Four of these join a spraying drone's undercarriage to the frame plate above it. Each also closes a clamp over a leg tube and a tank rail. The datum is midway between the tubes, in the plane of their axes.

- The tubes are 17.46 mm across, parallel, with axes 28 mm apart.
- The clamp's lower half ends 0.5 mm below the datum and has an M5 thread at the middle.
- The plate's underside is 97.7 mm above the datum. The plate is 2.3 mm thick and has 4.5 mm holes 12 mm to each side of the middle, across the tubes.
- The clamp is tightened from above, before the plate goes on.
- Tank, batteries and legs pull down with 86 N per bracket at full thrust. On a sloping landing allow 64 N sideways, across the tubes.
- It must be light and stand up to pesticide mist.
- 800 a year.

A solid block almost 98 mm tall would be far too heavy for 86 N, so I mill a frame from 6061-T6 plate, 50 mm wide and 12 mm thick. A 38 x 70 mm window leaves two 6 mm posts. The finished frame is black anodised against the pesticide mist.

The sideways load governs. Each post takes 32 N over half its 70 mm height, or 1.1 N m. With a section modulus of 72 mm³ that is 16 MPa. The window's corners are rounded to 6.5 mm.

The foot has two 17.5 mm half-round seats and stops 0.5 mm above the datum, which leaves a gap to squeeze. The clamp screw's head rests on the window's sill, 17 mm up. A 9 mm hole through the top bar lets the screw and its driver in from above, so a short screw is enough. The 10.7 mm top bar has two M4 threads for the plate.

CAD program (CadQuery, mm):

```python
"""Leg bracket."""

import cadquery as cq

ARM_Z = 460
CLEAR = {3: 3.4, 4: 4.5, 5: 5.5}
SPLIT = 1
PLATE_T = 2.28
ROOT_H = 22
DECK_Z = ARM_Z - ROOT_H
BELLY_Z = DECK_Z - PLATE_T
HIP = (147, 135, 338)
RAIL_X = 119
RAIL_Z = HIP[2]
TWIN_PITCH = HIP[0] - RAIL_X
TWIN_L = 50
TWIN_T = 12
TWIN_BORE = 17.5
TWIN_HEAD_D = 9
TWIN_CORNER = 4
POST_H = BELLY_Z - RAIL_Z
POST_WINDOW = (38, 70, 6.5)
POST_WINDOW_Z = 52
POST_SCREW = 12
BOTH = (-1, 1)


def twin_half(height):
    """A half of the clamp that holds leg tube and tank rail side by side; the tubes run along y."""
    bores = (
        cq.Workplane("XZ")
        .pushPoints([(side * TWIN_PITCH / 2, 0) for side in BOTH])
        .circle(TWIN_BORE / 2)
        .extrude(TWIN_T, both=True)
    )
    return (
        cq.Workplane("XY", origin=(0, 0, SPLIT / 2))
        .box(TWIN_L, TWIN_T, height - SPLIT / 2, centered=(True, True, False))
        .edges("|Y and >Z")
        .fillet(TWIN_CORNER)
        .cut(bores)
    )


def leg_bracket_blank():
    width, height, corner = POST_WINDOW
    window = (
        cq.Workplane("XY", origin=(0, 0, POST_WINDOW_Z))
        .box(width, 2 * TWIN_T, height)
        .edges("|Y")
        .fillet(corner)
    )
    return twin_half(POST_H).cut(window)


result = (
    leg_bracket_blank()
    # the clamp screw and its driver pass the top bar
    .faces(">Z")
    .workplane(origin=(0, 0, POST_H))
    .cboreHole(CLEAR[5], TWIN_HEAD_D, POST_H - POST_WINDOW_Z)
    .faces(">Z")
    .workplane(origin=(0, 0, POST_H))
    .pushPoints([(side * POST_SCREW, 0) for side in BOTH])
    .hole(4, POST_H - POST_WINDOW_Z)  # M4
)
```
